Two side plates of a roller conveyor must be held parallel, with their inner faces 300 mm apart. This part joins them below the rollers, and its length sets the rollers' 1.5 mm end float.

Requirements:
- Hold 300 mm between the faces within 0.3 mm, and keep the frame square.
- Each side plate is 2.5 mm thick with an 11 mm hole on the part's axis. An M10 x 25 flange bolt comes through it from outside and is tightened to 25 N m.
- The part must be easy to hold against that torque.
- Rollers 50 mm in diameter run on both sides. Their axes are parallel to the part's axis, 31.25 mm to each side and 27 mm above it. Keep 3 mm clear of them.
- The stand's seat is 18 mm below the axis.
- Indoor use, dry; 4,000 pieces a year.

A solid bar tapped at both ends needs no welded nuts or brackets, and its faced ends square the frame. I take hexagon bar, 18 mm across flats, so that a spanner holds it while the bolts are turned. The roller axes are √(31.25² + 27²) = 41.3 mm away. Less the 25 mm roller radius and the bar's 10.4 mm corner radius, at least 5.9 mm stays clear.

Aluminium 6061-T6 machines cleanly and saves about 0.4 kg a piece against steel. Its threads are weaker, so they are long. The bolt enters 22.5 mm, and after the countersink and the bolt's own chamfer about 20 mm engages, two diameters.

The bar is sawn, then each end is faced, drilled 8.5 mm to a depth of 32 mm and tapped M10 for 26 mm, which leaves room for the tap's lead. An 11.5 mm countersink clears the run-out of the bolt's thread, so the web seats on the flat end face.

The model, in OpenSCAD:

```openscad
// Cross tie. Hexagon bar, tapped M10 at both ends.

$fn = 96;

TRACK = 300; // between the webs
TIE_FLATS = 18; // a spanner holds it while its bolts are turned
TIE_THREAD = 10;
TIE_CORE = 8.5; // tap drill
TIE_CORE_DEPTH = 32;
TIE_THREAD_DEPTH = 26;
TIE_COUNTERSINK = 11.5; // clears the run-out of the bolt's thread

eps = 0.01;

// Core, thread and 90 degree countersink, down from z = 0
module tapped_hole() {
    sink_depth = (TIE_COUNTERSINK - TIE_THREAD) / 2;
    rotate_extrude()
        polygon([
            [0, -TIE_CORE_DEPTH],
            [TIE_CORE / 2, -TIE_CORE_DEPTH],
            [TIE_CORE / 2, -TIE_THREAD_DEPTH],
            [TIE_THREAD / 2, -TIE_THREAD_DEPTH],
            [TIE_THREAD / 2, -sink_depth],
            [TIE_COUNTERSINK / 2 + eps, eps],
            [0, eps]
        ]);
}

module tie() {
    difference() {
        cylinder(r = TIE_FLATS / 2 / cos(30), h = TRACK, center = true, $fn = 6);
        for (end = [0, 1])
            mirror([0, 0, end])
                translate([0, 0, TRACK / 2])
                    tapped_hole();
    }
}

tie();
```
